At the top of a mower's cutter lift, one part ties two guide rods together and holds the drive. The datum is the point midway between the rods.

- Rods: 8 mm, flat ends tapped M4, at (±24, 0).
- Lift screw at (0, 6), in a bush 8 mm outside with 3 mm of length above its flange. It thrusts upward with up to 300 N.
- Gearmotor hung below: 7 mm pilot, two M3 screws 17 mm apart across x. Its 18-tooth pinion drives the screw's 36-tooth gear, module 1, on the side toward +y.
- Sensor board on two clinched M3 standoffs at (22, 26) and (22, 50).
- A clip for a 5 mm lead, in a 4 mm hole at (−27, −11). The lead then runs down past the part at (−26, 41).
- The hood's inside lies at x ±35 and y 56.5.
- The rising carriage stops against the underside.
- 4,000 a year, two per mower.

Gears of 18 and 36 teeth need 27 mm between centres, so the motor goes at (0, 33). Cutting both holes in one plate fixes that distance to laser accuracy, with nothing to adjust at assembly.

The plate is 3 mm 5052-H32 aluminium, the length of bush above the flange. The 300 N thrust acts between rods 48 mm apart and bends it with 3.6 N·m. Counting only the strip round the bush, 20 mm wide without its hole, that is 120 MPa against a yield near 190 MPa. The flange lies under the plate, so thrust presses the bush home. Its hole is lasered at 7.8 mm and reamed to 8 H7, since a lasered hole may be a tenth off and would leave the bush loose or pinch the screw.

The outline is 63 × 72 mm. On the −x side it ends at −15 beyond the rod, which leaves the lead a free way down. A small tongue beside that rod carries the clip's hole. The standoffs clinch into 4.2 mm holes. Aluminium stays bare under the hood; tumbling takes off the burrs.

The model, in CadQuery:

```python
"""Bridge. The origin lies on its underside, 46 mm toward -y from the point midway between the rods."""

import cadquery as cq

SIDES = (1, -1)  # signs of x
HALL_HOLES = [(-12, 0), (12, 0)]
RODS = [(s * 24, 46) for s in SIDES]
BRIDGE_T = 3
SCREW_Y = 52
JOURNAL_D = 6
MODULE = 1
PINION_TEETH = 18
GEAR_TEETH = 36
LIFT_MOTOR_Y = SCREW_Y + MODULE * (PINION_TEETH + GEAR_TEETH) / 2
HOME_AT = (22, 84)
CLIP_AT = (-27, 35)

BRIDGE = [(-32, 30, 4), (-21, 30, 4), (-15, 38, 4), (31, 38, 5), (31, 102, 10), (-15, 102, 10), (-15, 56, 4), (-32, 56, 5)]
LIFT_MOTOR_SCREWS = [(s * 8.5, LIFT_MOTOR_Y) for s in SIDES]
HOME_SCREWS = [(HOME_AT[0] + y, HOME_AT[1] + x) for x, y in HALL_HOLES]
BRIDGE_HOLES = [(4.5, RODS), (JOURNAL_D + 2, [(0, SCREW_Y)]), (7.2, [(0, LIFT_MOTOR_Y)]), (3.4, LIFT_MOTOR_SCREWS), (4.2, HOME_SCREWS), (4, [CLIP_AT])]


def make_bridge():
    bridge = cq.Workplane("XY").polyline([(x, y) for x, y, r in BRIDGE]).close().extrude(BRIDGE_T)
    for x, y, r in BRIDGE:
        corner = cq.selectors.NearestToPointSelector((x, y, BRIDGE_T / 2))
        bridge = bridge.edges("|Z").edges(corner).fillet(r)
    for d, places in BRIDGE_HOLES:
        bridge = bridge.cut(cq.Workplane("XY").pushPoints(places).circle(d / 2).extrude(BRIDGE_T))
    return bridge


result = make_bridge()
```
